Every year 10,000 wall lights need a tall cone shade, open below, its rim slanting down away from the wall. The datum is the centre of its top face, 123 mm from the wall. A collar with a 12.5 mm land and an 8 mm spigot clamps the top with 1,500 N against a bracket, which is earthed and must earth the shade. The bracket's deck seats inside the cone, 39 to 41 mm down, with a half angle of 18° and a radius of 30.7 mm at its upper edge. An 11.1 mm tube enters from the wall side 28 mm down, through a grommet for a 15 mm hole in 1 mm sheet. The bulb's 60 mm globe is centred 148.5 mm down and ends at 178.5 mm; keep 20 mm clear of it and hide it from the side. Gusts push with 25 N. Limits: 300 mm tall, 135 mm forward, 115 mm to each side, 300 g.

Mass and weather point to thin aluminium. I spin the shade from annealed 3003 sheet; the wall hardens to about H14, while the flat top stays soft. The thickness is 0.91 mm. Over about 101,000 mm² that weighs 250 g.

The 18° half angle follows the deck, and a 38 mm top gives the collar a flat seat. The corner has a 1 mm inside radius. At 277 mm tall, the rim reaches 109 mm forward and 102 mm to each side.

The rim is milled at 12° after spinning. Its wall-side edge is 234 mm down, 43 mm above the front edge but still 55 mm below the bulb's end. That edge stays 28 mm from the wall. The globe clears the cone by 33 mm.

An 8.3 mm hole in the top takes the spigot. The 15 mm side hole is drilled square to the sloping wall, so that the grommet sits flat. Outside is black, inside white as a reflector. Paint would cut the shade off from earth, so a 28 mm circle round the spigot hole is masked on the inside, and the bracket bears there on bare metal.

The part in FreeCAD (millimetres):

```python
"""Shade. As spun: the top's outer face on z = 0, the mouth up."""

from math import cos, radians, tan

import FreeCAD as App
import Part
from FreeCAD import Vector

PLATE_Z = 222
STANDOFF_SPAN = 54
SPIGOT_HOLE = 8.3
SHADE_H, TOP_D, CONE, SLANT = 277, 38, 18, 12
SHADE_T, SHADE_R = 0.91, 1  # sheet and inside radius
SIDE_HOLE = 15
UPPER_Z = PLATE_Z + STANDOFF_SPAN / 2
CROSS_DROP = SHADE_H - UPPER_Z


def cone_r(depth):
    """The shade's outside radius, so far below its top."""
    return TOP_D / 2 + depth * tan(radians(CONE))


def round_bottom(cone, radius):
    """The cone with its lowest edge filleted."""
    edge = min(cone.Edges, key=lambda e: e.BoundBox.ZMax)
    return cone.makeFillet(radius, [edge])


WALL_ACROSS = SHADE_T / cos(radians(CONE))
SIDE_PLANE = App.Placement(
    Vector(WALL_ACROSS / 2 - cone_r(CROSS_DROP), 0, CROSS_DROP),
    App.Rotation(Vector(0, 1, 0), -90 - CONE) * App.Rotation(Vector(0, 0, 1), 90),
)
RIM_PLANE = App.Placement(
    Vector(cone_r(SHADE_H), 0, SHADE_H),
    App.Rotation(Vector(0, 1, 0), -SLANT),
)

spun = SHADE_H + 2
outside = Part.makeCone(cone_r(0), cone_r(spun), spun)
inside = Part.makeCone(
    cone_r(SHADE_T) - WALL_ACROSS,
    cone_r(spun) - WALL_ACROSS,
    spun - SHADE_T,
    Vector(0, 0, SHADE_T),
)

above_rim = Part.makeBox(
    3 * SHADE_H, 3 * SHADE_H, SHADE_H, Vector(-1.5 * SHADE_H, -1.5 * SHADE_H, 0)
)
above_rim.Placement = RIM_PLANE
spigot_hole = Part.makeCylinder(SPIGOT_HOLE / 2, SHADE_T)

# the side hole, outwards and inwards from the middle of the wall
side_hole_out = Part.makeCylinder(SIDE_HOLE / 2, SIDE_HOLE / 2)
side_hole_out.Placement = SIDE_PLANE
side_hole_in = Part.makeCylinder(SIDE_HOLE / 2, SIDE_HOLE / 2, Vector(0, 0, -SIDE_HOLE / 2))
side_hole_in.Placement = SIDE_PLANE

result = (
    round_bottom(outside, SHADE_R + SHADE_T)
    .cut(round_bottom(inside, SHADE_R))
    .cut(above_rim)
    .cut(spigot_hole)
    .cut(side_hole_out)
    .cut(side_hole_in)
)
Part.show(result)
```
